All the moving parts of a file's ring mechanism stand on this part, which four 4 mm rivets fix to the back cover. Measure x along the arch's axle from its middle, y from the axle toward the posts, z from the cover. The axle is 4 mm wire at z 3.1; its legs rise at x ±40, and its crank fills x ±16 up to y 27. Two 4 mm posts stand at x ±40, y 50, seated at z 3. The lever pivots at z 26.5 against a face at y 29, pushed upward with 85 N. Shut, it rests at z 3, x 42 to 44. A 4.6 mm stud, the staked end of the pin whose roller presses on the crank, 12 mm from the pivot, swings from 10 degrees on the -x side of straight down to 52 degrees on the +x side, where it must stop under 165 N. A 0.4 mm leaf spring, 26 mm wide, needs anchoring behind y -3. Paper begins at y 38. The bar that clamps it, when lowered, rests at z 3 on its rear flange, y 39 to 39.5. Quantity: 2,000,000 yearly.

Everything here can be folded or embossed from one plate, so it is 1 mm soft DC01 strip from a progressive die, 100 x 72 mm, nickel plated.

Ribs 2 mm high seat the posts and stop the shut lever at z 3. The hollow under the front rib leaves room for the posts' staked ends. The upright is cut from the plate in front of the axle and folded up, which leaves a window under the crank. Its sides fold forward as gussets that stand on another rib and end at y 36, 2 mm short of the paper. A curved slot, 5 mm wide, lets the stud swing and stops it at its end.

Two 7 mm tabs curl round the axle with 0.1 mm of play; they are closed once the arch is in. Ears 84.2 mm apart keep the arch's legs in line with the posts. Two lanced bridges, 0.5 mm above the plate's face, hold the leaf's tongues.

CAD program (FreeCAD, mm):

```python
"""Base."""

import FreeCAD as App
import Part
from FreeCAD import Vector
from math import cos, degrees, radians, sin, sqrt, tan

PITCH, MARGIN, WIRE = 80, 12, 4  # ISO 838: 6 mm holes, 80 apart, 12 from the edge of the sheet
SPAN = 50
CRANK_X = 14
CRANK_Z = 5
HUMP_R = 12
HUMP_SLOPE = 20
CRANK_GAP = 0.7
PLATE, BASE_L, BASE_REAR, BASE_FRONT, BASE_R = 1, 100, 13, 59, 3
RIB_H, RIB_W, SIDE_RIB_Y, SIDE_RIB_L = 2, 8, 24, 32  # the posts stand on the front rib; the shut lever and the lowered bar lie on the side ribs
FOOT_RIB_Y, FOOT_RIB_L, FOOT_RIB_W = 36, 42, 3  # carries the upright's gussets
RIBS = [(0, SPAN, PITCH + RIB_W, RIB_W, 0), (0, FOOT_RIB_Y, FOOT_RIB_L, FOOT_RIB_W, 0),
        *[(side * PITCH / 2, SIDE_RIB_Y, SIDE_RIB_L, RIB_W, 90) for side in (-1, 1)]]  # x, y, length, width, angle
TAB_X, TAB_W, TAB_R = 31, 7, 2.1  # bearing tabs
EAR_Y, EAR_W = -1, 7  # ears beside the hooks' legs keep the arch in line with the posts
RELIEF, RELIEF_R = 1.2, 0.5  # the cut beside a bend, and its round corners
UPRIGHT_Y, UPRIGHT_W, UPRIGHT_R, UPRIGHT_TOP_W = 29, 32, 5, 6
GUSSET_Y, GUSSET_Z = SPAN - MARGIN - 2, 22  # the upright's sides are folded forward and stand on a rib, clear of the sheets
BRIDGE_X, BRIDGE_Y, BRIDGE_L, BRIDGE_W, BRIDGE_H = 8.5, -9.6, 13, 2.5, 1.5  # two bridges hold the spring's tongues
RIVETS = [(side * 29, y) for y in (8, 36) for side in (-1, 1)]  # open to the anvil from above
RIVET_HOLE = 4.2
THROW, OVER_CENTRE, SWING = 12, 10, 62  # the shut roller lies past dead centre
FLAT_T = 0.4 * WIRE
ROLLER_D = 7
PIN_TAIL = 3
PIN_SET = 4.6
STOP_W = PIN_SET + 0.4  # the roller pin's staked end runs in a slot of the upright, whose end stops the open lever
PLAY, HOLE_PLAY = 0.1, 0.1  # end play of what turns, and room in a staked hole
RIB_TOP = PLATE + RIB_H
LEVER_Y = UPRIGHT_Y - (PLAY + FLAT_T) / 2
CRANK_Y = LEVER_Y - (FLAT_T + WIRE) / 2 - CRANK_GAP
HUMP = Vector(0, CRANK_Y, CRANK_Z + CRANK_X * tan(radians(HUMP_SLOPE)))
HUMP_CENTRE_Z = HUMP.z - HUMP_R / cos(radians(HUMP_SLOPE))
ROLLER_X = -THROW * sin(radians(OVER_CENTRE))
ROLLER_Z = HUMP_CENTRE_Z + sqrt((HUMP_R + (WIRE + ROLLER_D) / 2)**2 - ROLLER_X**2)
PIVOT_Z = ROLLER_Z + THROW * cos(radians(OVER_CENTRE))
OPEN_ANGLE = SWING - OVER_CENTRE
UPRIGHT_ROOT = UPRIGHT_Y + 2 * PLATE

ORIGIN, X_AXIS, Y_AXIS, Z_AXIS = Vector(0, 0, 0), Vector(1, 0, 0), Vector(0, 1, 0), Vector(0, 0, 1)


def panel(corners, y):
    """An upright face with corners (x, z) at y."""
    points = [Vector(x, y, z) for x, z in corners]
    return Part.Face(Part.makePolygon(points + points[:1]))


def bead(length, width, height):
    """A mound with a round-ended flat top and walls at 45 degrees, on z = 0."""
    reach, top, foot = (length - width) / 2, width / 2, width / 2 + height
    section = [Vector(-reach, y, z) for y, z in ((-foot, 0), (foot, 0), (top, height), (-top, height))]
    middle = Part.Face(Part.makePolygon(section + section[:1])).extrude(Vector(2 * reach, 0, 0))
    end = Part.makeCone(foot, top, height, ORIGIN, Z_AXIS, 180).rotated(ORIGIN, Z_AXIS, -90).translated(Vector(reach, 0, 0))
    return middle.fuse([end, end.rotated(ORIGIN, Z_AXIS, 180)]).removeSplitter()


def curl(radius, thickness, angle, width):
    """A tab that leaves the face z = 0 toward -y and curls up round the line y = 0, z = radius."""
    root = panel([(-width / 2, -thickness), (width / 2, -thickness), (width / 2, 0), (-width / 2, 0)], 0)
    return root.revolve(Vector(0, 0, radius), Vector(-1, 0, 0), angle)


SQUARE_BEND = radians(90) * 1.38 * PLATE  # flat length of a square bend with a radius of one thickness
GUSSET_L = GUSSET_Y - UPRIGHT_ROOT
EAR_ROOT = (PITCH + WIRE) / 2 + PLAY - PLATE
EAR_H = BASE_L / 2 - EAR_ROOT - SQUARE_BEND
TAB_SIDE, EAR_REAR, EAR_FRONT = TAB_W / 2 + RELIEF, EAR_Y - EAR_W / 2, EAR_Y + EAR_W / 2
PLATE_SIDE = [(TAB_X - TAB_SIDE, -BASE_REAR, BASE_R), (TAB_X - TAB_SIDE, 0, RELIEF_R), (TAB_X + TAB_SIDE, 0, RELIEF_R),
              (TAB_X + TAB_SIDE, EAR_REAR, RELIEF), (EAR_ROOT, EAR_REAR, 0), (EAR_ROOT, EAR_FRONT + RELIEF, RELIEF_R),
              (BASE_L / 2, EAR_FRONT + RELIEF, BASE_R), (BASE_L / 2, BASE_FRONT, BASE_R)]  # corners (x, y, radius) past a tab and an ear
TAB_CURL = degrees(BASE_REAR / (TAB_R + PLATE / 2))


def flat_y(z):
    """Where the upright's height z lay in the plate."""
    return UPRIGHT_ROOT - SQUARE_BEND - (z - 2 * PLATE)


def both_sides(half):
    return half + [(-x, *rest) for x, *rest in half[::-1]]


def rounded(corners):
    """A face whose closed outline has corners (x, y, radius)."""
    points = [Vector(x, y, 0) for x, y, _ in corners]
    turns = []
    for i, (point, (_, _, radius)) in enumerate(zip(points, corners)):
        if not radius:
            turns.append([point])
            continue
        back = (points[i - 1] - point).normalize()
        ahead = (points[(i + 1) % len(points)] - point).normalize()
        half = back.getAngle(ahead) / 2
        start = point + back * (radius / tan(half))
        middle = point + (back + ahead).normalize() * (radius / sin(half) - radius)
        end = point + ahead * (radius / tan(half))
        turns.append([start, middle, end])
    edges = []
    for turn, following in zip(turns, turns[1:] + turns[:1]):
        if len(turn) == 3:
            edges.append(Part.Arc(*turn).toShape())
        edges.append(Part.LineSegment(turn[-1], following[0]).toShape())
    return Part.Face(Part.Wire(edges))


def upright_outline(gusset=()):
    """Corners (x, z) of one side of the upright, with those of its unfolded gusset if given."""
    return [(UPRIGHT_W / 2, 2 * PLATE), *gusset, (UPRIGHT_W / 2, GUSSET_Z), (UPRIGHT_TOP_W / 2, PIVOT_Z + UPRIGHT_R)]


def flap():
    """That side as it lay in the plate."""
    side, bent = UPRIGHT_W / 2, UPRIGHT_W / 2 + SQUARE_BEND
    gusset = [(side, RIB_TOP), (bent + GUSSET_L, RIB_TOP), (bent + GUSSET_L, RIB_TOP + PLATE), (bent + PLATE, GUSSET_Z)]
    return [(side, UPRIGHT_ROOT), *[(x, flat_y(z)) for x, z in upright_outline(gusset)[1:]]]


def window():
    """Corners (x, y, radius) of what that side and the cut round it take out of the plate."""
    root, _, foot, _, shoulder, _, top = flap()
    front = UPRIGHT_ROOT + RELIEF_R
    return [(*root, 0), (root[0], front, RELIEF_R * 0.8), (foot[0] + 2 * RELIEF, front, BASE_R),
            (shoulder[0] + RELIEF, shoulder[1] - 2 * RELIEF, BASE_R), (top[0] + RELIEF_R, top[1] - RELIEF, BASE_R)]


def stop_slot(radius):
    """Arc of the slot at a radius about the pivot: start, middle and end. It runs on past the shut lever."""
    end = OPEN_ANGLE - degrees((STOP_W - PIN_SET) / 2 / THROW)
    return [Vector(radius * sin(radians(angle)), UPRIGHT_Y, PIVOT_Z - radius * cos(radians(angle)))
            for angle in (-OVER_CENTRE - 2, 0, end)]


def slot_end(start, end):
    """The half circle that closes the slot from start to end."""
    middle = (start + end) * 0.5 + (start - end).cross(Y_AXIS) * 0.5
    return Part.Arc(start, middle, end).toShape()


def flange(width, thickness, leg, tip=None):
    """A square bend that leaves the face z = 0 toward -y, and a leg beyond it that may taper to tip at its +x end."""
    end = [(width, tip), (thickness, leg)] if tip else [(width, leg)]
    corners = [(0, 0), (width, 0), *end, (0, leg)]
    straight = panel([(x - width / 2, z + thickness) for x, z in corners], -thickness).extrude(Vector(0, -thickness, 0))
    return curl(thickness, thickness, 90, width).fuse(straight)


piece = rounded(both_sides(PLATE_SIDE)).extrude(Vector(0, 0, PLATE))
piece = piece.cut(rounded(both_sides(window())).extrude(Vector(0, 0, PLATE)))
piece = piece.cut([Part.makeCylinder(RIVET_HOLE / 2, PLATE, Vector(x, y, 0)) for x, y in RIVETS])
piece = piece.cut([Part.makeBox(BRIDGE_L, BRIDGE_W, PLATE, Vector(x - BRIDGE_L / 2, BRIDGE_Y - BRIDGE_W / 2, 0))
                   for x in (-BRIDGE_X, BRIDGE_X)])

# ribs, with the holes for the posts
for x, y, length, width, angle in RIBS:
    rib = bead(length, width, RIB_H).rotated(ORIGIN, Z_AXIS, angle).translated(Vector(x, y, 0))
    piece = piece.fuse(rib.translated(Vector(0, 0, PLATE))).cut(rib)
piece = piece.cut([Part.makeCylinder((WIRE + HOLE_PLAY) / 2, RIB_TOP, Vector(x, SPAN, 0)) for x in (-PITCH / 2, PITCH / 2)])

# bridges over the spring's tongues
under = [(BRIDGE_L / 2, 0), (BRIDGE_L / 2 - BRIDGE_H, BRIDGE_H), (BRIDGE_H - BRIDGE_L / 2, BRIDGE_H), (-BRIDGE_L / 2, 0)]
bridge = panel([*under[::-1], *[(x, z + PLATE) for x, z in under]], BRIDGE_Y - BRIDGE_W / 2).extrude(Vector(0, BRIDGE_W, 0))
for x in (-BRIDGE_X, BRIDGE_X):
    piece = piece.fuse(bridge.translated(Vector(x, 0, 0)))

# bearing tabs and ears
tab = curl(TAB_R, PLATE, TAB_CURL, TAB_W)
ear = flange(EAR_W, PLATE, EAR_H)
for side in (-1, 1):
    piece = piece.fuse(tab.translated(Vector(side * TAB_X, 0, PLATE)))
    piece = piece.fuse(ear.rotated(ORIGIN, Z_AXIS, side * 90).translated(Vector(side * EAR_ROOT, EAR_Y, PLATE)))

# upright, with the pivot's hole, the stop's slot and the gussets
outer, inner = stop_slot(THROW + STOP_W / 2), stop_slot(THROW - STOP_W / 2)
slot = Part.Wire([
    Part.Arc(*outer).toShape(),
    slot_end(outer[2], inner[2]),
    Part.Arc(*inner[::-1]).toShape(),
    slot_end(inner[0], outer[0]),
])
upright = panel(both_sides(upright_outline()), UPRIGHT_Y).extrude(Vector(0, PLATE, 0))
upright = upright.cut(Part.Face(slot).extrude(Vector(0, PLATE, 0)))
upright = upright.cut(Part.makeCylinder((PIN_TAIL + HOLE_PLAY) / 2, PLATE, Vector(0, UPRIGHT_Y, PIVOT_Z), Y_AXIS))
piece = piece.fuse(curl(PLATE, PLATE, 90, UPRIGHT_W).translated(Vector(0, UPRIGHT_ROOT, PLATE)))
piece = piece.fuse(upright)
left = flange(GUSSET_Z - RIB_TOP, PLATE, GUSSET_L, PLATE)
right = left.mirror(ORIGIN, Y_AXIS)
for side, gusset in ((-1, left), (1, right)):
    gusset.Placement = App.Placement(Vector(side * UPRIGHT_W / 2, UPRIGHT_Y + PLATE, (RIB_TOP + GUSSET_Z) / 2),
                                     App.Rotation(Z_AXIS, X_AXIS, Y_AXIS, "ZXY"))
    piece = piece.fuse(gusset)

result = piece.removeSplitter()
Part.show(result)
```
